A small quadcopter stands on four hollow legs. Each needs a soft end that protects floors and takes the first knock of a landing.

- The leg ends in a flat face 9.5 mm across, with a central hole 4.0 mm in diameter through a floor 1.1 mm thick.
- Above that floor the leg is hollow, with 5.8 mm clear between its ribs. Motor leads cross it 3.4 mm above the floor and must not be touched.
- The foot should hold the leg's end 3 to 5 mm off the ground and not stick out past the leg's face.
- Landing load: 15 N straight up on one foot.
- It is pushed in from below by hand as the last step on the arm, and must not drop out when the craft is carried.
- Used on dry floors and grass.
- 400,000 a year.

A push fit by hand that then stays put suggests a soft barb, so foot and fastening are one injection moulding in TPE.

The pad is 8.6 mm across and 3.8 mm high, inside the leg's 9.5 mm face, with a 1 mm round at the ground. Its flat shoulder passes the 15 N directly to the leg's end, so the stem carries none of it.

The stem is 4.2 mm in a 4.0 mm hole, so it sits without rattle. Above the floor it widens to a barb of 5.4 mm with a square back, which overlaps the hole's edge by 0.7 mm all round. From there it tapers to 3.2 mm, which leads it into the hole. The barb ends 2.2 mm above the floor, 1.2 mm short of the leads. The same softness lets the barb strip out of the mould without slides.

CAD program (build123d, mm):

```python
"""Foot. The square-backed barb on its stem springs out above the leg's floor."""

from build123d import *

THIN_WALL = 1.1
FOOT_D = 8.6
FOOT_HEIGHT = 3.8
FOOT_STEM, FOOT_BARB = 4, 5.4


def turned(profile, at=(0, 0), mode=Mode.ADD):
    """Revolves (r, z) points about the vertical through at."""
    with BuildSketch(Plane.XZ) as section:
        Polygon(*profile, align=None)
    return revolve(Pos(*at) * section.sketch, Axis((*at, 0), (0, 0, 1)), mode=mode)


r, stem, floor = FOOT_D / 2, (FOOT_STEM + 0.2) / 2, FOOT_HEIGHT + THIN_WALL
barb, top = FOOT_BARB / 2, floor + 2.2
with BuildPart() as foot:
    turned([(0, 0), (r - 0.15, 0), (r, FOOT_HEIGHT), (stem, FOOT_HEIGHT), (stem, floor), (barb, floor), (barb, floor + 0.6), (stem - 0.5, top), (0, top)])
    fillet(foot.edges().filter_by(GeomType.CIRCLE).sort_by(Axis.Z)[0], 1)

result = foot.part
```
